- Lies between a quadcopter's roof plate and its strapped-down battery, so that the pack neither slides nor rubs on screw heads.
- Datum on the roof: x aft, y right.
- Packs are 32 to 38 wide and 70 to 78 long, lying within x = -36 to 47. They press with up to 20 N.
- Button heads, 5.7 across and 1.65 high, stand on the roof at (-3.5, ±12.5) and (42, ±10).
- A 3.2 mm service hole at (-32, 11) must stay open.
- The roof is 32 wide where the straps pass.
- Four vents in the roof lie under the pack, on the centre line at x = -23.5, -3.5, 13.5 and 30. Each is 11 long, 14 wide and 125 mm² in area.
- Sun, damp, grit; 4,000 a year.

Grip and a little give are all that is needed, so the pad is die cut from 3 mm rubber sheet and stuck down. A flat cutter costs little and makes the whole outline in one stroke.

The thickness comes from the screw heads: 3 mm holds the pack 1.35 mm above them. Of the pad's 1,840 mm², some 500 lie over the vents. Squeezed by 20 N over the other 1,340 mm², the rubber sees 0.015 MPa and hardly sinks.

The pad is 29 wide, inside the roof's 32 at the straps. It runs from x = -29.5, just behind the service hole, to x = 38, about 1 mm short of the rear screw heads. A pack may overhang it by 6.5 mm in front or 9 mm behind.

At the middle screws a notch on each side reaches in to y = ±8.5, which clears the heads by more than 1 mm. The corners are rounded by 2 mm, so that they don't lift and peel.

The model, in build123d:

```python
"""Battery pad."""

from build123d import *

MID_POST = (-3.5, 12.5)
PAD_T = 3
PAD_FRONT = -29.5
PAD_END = 38


def outline(corners, radius=0):
    """A face inside the corners (x, y) or (x, y, radius)."""
    if sum(a[0] * b[1] - a[1] * b[0] for a, b in zip(corners, corners[1:] + corners[:1])) < 0:
        corners = corners[::-1]
    radii = [c[2] if len(c) > 2 else radius for c in corners]
    with BuildLine() as line:
        if any(radii):
            FilletPolyline(*[c[:2] for c in corners], radius=radii, close=True)
        else:
            Polyline(*[c[:2] for c in corners], close=True)
    return Face(line.wire())


def both_halves(half):
    return half + [(x, -y, *r) for x, y, *r in reversed(half)]


PAD = both_halves([(PAD_FRONT, 14.5, 2), (MID_POST[0] - 6, 14.5, 2), (MID_POST[0] - 3.5, 8.5, 2), (MID_POST[0] + 3.5, 8.5, 2),
                   (MID_POST[0] + 6, 14.5, 2), (PAD_END, 14.5, 2)])  # notched round the screws

with BuildPart() as pad:
    with BuildSketch():
        add(outline(PAD))
    extrude(amount=PAD_T)

result = pad.part
```
